A bare hand lifts a boiling kettle by this grip. It sits on the top of a steel wire handle whose ends are fixed to the hot kettle.

- The handle wire is 5.5 mm thick and straight for 99 mm between two bends, which act as end stops. Take the middle of that straight as datum.
- The grip goes on from one end before the second bend is made. It must then turn freely.
- Length at least 85 mm; diameter no more than 40 mm, so that fingers close round it.
- As little heat as possible may pass from the wire to the hand.
- The hand lifts 70 N in use and 200 N at worst.
- Folded down, the grip hangs in hot gas from the burner and rests on metal at 100 °C.

Make 20,000 a year.

Hot burner gas rules out wood, and a solid metal sleeve would take up the wire's heat. An open coil touches the wire only at its ends and lets air through.

It is wound from 3.5 mm S355 wire in 14.5 turns, 96 mm long, which leaves 3 mm of end float. One turn at each end has a 6.1 mm bore and rides on the handle with 0.3 mm a side. From there the diameter grows evenly to 34 mm in the middle, where the turns stand 10.7 mm clear of the hot wire. Conduction to the middle is tiny: 50 W/m K × 9.6 mm² × 70 K over 0.4 m of wire is about 0.08 W from each end.

That holds only while the handle stands up. Folded down over a lit burner, the whole coil heats in the gas to 100 °C or more, and bare metal burns a gripping hand from about 55 °C. No other grip would cure this: at 100 °C even wood burns a hand that holds it for ten seconds. So a grip that was left down misses the brief's bare hand. The kettle's instructions must say that the handle stands up whenever the kettle heats, and that a grip which was left down is held only with a thick dry cloth.

An instruction can be forgotten, so the lead engineer has to choose: accept the fold with this warning, or give up the fold and have the handle's designer add a stop that keeps the handle near upright.

The pitch rises from 4.7 mm at the ends to 8.2 mm, so the middle turns have 4.7 mm of air between them. A coiler that varies diameter and pitch can wind it in one go, but the end turns are tight: their mean diameter of 9.6 mm is 2.7 times the wire, and spring makers like to keep to at least 4. S355 is softer than spring wire, which helps; a trial winding has to prove it before tools are ordered.

The coil is springy. Its sag under a full kettle, worst with only a few fingers, and its strength at 200 N have to be tested.

CAD program (CadQuery, mm):

```python
"""Coil grip."""

from itertools import accumulate
from math import cos, radians, sin

import cadquery as cq

BAIL_D = 5.5
COIL_WIRE, COIL_D, COIL_HALVES, END_HALVES = 3.5, 34, 29, 2  # END_HALVES half turns at each end ride on the bail
COIL_PLAY = 0.3  # a side, between those and the bail
MIDDLE_PITCH, END_PITCH = 8.2, 4.7


def coil_halves():
    """Each half turn of the coil as (x where it starts, y of its centre, radius, pitch)."""
    small, large, middle = (BAIL_D + COIL_WIRE) / 2 + COIL_PLAY, (COIL_D - COIL_WIRE) / 2, (COIL_HALVES - 1) / 2
    step = (large - small) / (middle - END_HALVES)
    reach = [small + step * max(min(k, COIL_HALVES - k) - END_HALVES, 0) for k in range(COIL_HALVES + 1)]
    pitches = [MIDDLE_PITCH + (END_PITCH - MIDDLE_PITCH) * abs(k / middle - 1) for k in range(COIL_HALVES)]
    starts = accumulate((pitch / 2 for pitch in pitches), initial=-sum(pitches) / 4)
    return [(x, (-1) ** k * (b - a) / 2, (a + b) / 2, pitch)
            for k, (x, a, b, pitch) in enumerate(zip(starts, reach, reach[1:], pitches))]


points = [(x + pitch * turn / 360,
           y - radius * cos(radians(180 * k + turn)),
           -radius * sin(radians(180 * k + turn)))
          for k, (x, y, radius, pitch) in enumerate(coil_halves()) for turn in range(0, 180, 20)]
x, y, z = points[0]
path = cq.Workplane("XY").spline(points + [(-x, -y, z)])

result = (
    cq.Workplane(cq.Plane(origin=points[0], normal=path.val().tangentAt(0)))
    .circle(COIL_WIRE / 2)
    .sweep(path, isFrenet=True)
)
```
